- Two carriages share one beam on a CNC stone machine. This part makes them meet each other, and the beam's end buffers, before anything fragile touches.
- Datum: the beam's front face, its lower edge and the carriage's middle.
- Contact line: 29 mm ahead of the face, 250 mm up. The carriages' middles must be 428 mm apart at first touch, with one 20 mm long buffer (stud M8 x 18) between them.
- Mount: the carriage plate's back is 64 mm ahead of the face. A 20 mm spacer lies on it, with two 9 mm holes 40 mm apart about the middle.
- One carriage also carries a switch bracket on top of this part, with two 9 mm holes 40 mm apart, centred 145 mm to the right.
- Folding covers run 55 mm ahead of the face. Their end frames, on the carriages, reach in to 50 mm ahead of it.
- Load: 4.1 kN lengthwise. 80 a year.

First touch at 428 mm, less the 20 mm buffer, leaves 408 mm for two half lengths. So each carriage gets the same bar, 408 mm long and centred on it.

I use 30 mm square bright S235 bar, sawn and tapped. It lies from 14 to 44 mm ahead of the beam, clear of the beam, 11 mm behind the covers and 6 mm behind their end frames. The push runs straight along the bar: 4,100 / 660 = 6.2 MPa where a thread crosses it. At the bar's middle the two mounting screws pass it on to the carriage by friction. Its section is set by the threads and by the 30 mm buffer's seat.

Two M8 threads go through from the front for the mount. Two more go through from the top, 125 and 165 mm from the middle, for the switch bracket. The right end has an M8 thread 20 mm deep for the buffer. One carriage leaves the last three unused, but one drawing covers both bars. Blackening is enough behind the covers.

The model, in CadQuery:

```python
"""Stop bar. The origin is the bar's middle, 29 mm ahead of the beam's face and 250 mm above its lower edge; x points right, y back toward the beam, z up."""

import cadquery as cq


def pair(half, middle=0):
    return (middle - half, middle + half)


PITCH = {3: 0.5, 4: 0.7, 5: 0.8, 6: 1, 8: 1.25, 10: 1.5, 12: 1.75, 16: 2, 20: 2.5}
BUFFER = 20
OVERRUN = 2
X_APART = 430
STOP_BAR = (X_APART - OVERRUN - BUFFER, 30, 30)
PACKER_HOLES = [(x, 0) for x in pair(20)]
SWITCH_ARM_X = 145


def tap(workplane, screw, depth):
    """A blind thread, drilled three pitches deeper."""
    core = round(screw - PITCH[screw] + 0.01, 1)
    return workplane.cboreHole(core, screw, depth, depth + 3 * PITCH[screw])


bar = (
    cq.Workplane("XY")
    .box(*STOP_BAR)
    .faces("<Y")
    .workplane(origin=(0, 0, 0))
    .pushPoints(PACKER_HOLES)
    .hole(8)
    .faces(">Z")
    .workplane(origin=(SWITCH_ARM_X, 0, 0))
    .pushPoints(PACKER_HOLES)
    .hole(8)
)
bar = tap(bar.faces(">X").workplane(origin=(0, 0, 0)), 8, 20)

result = bar
```
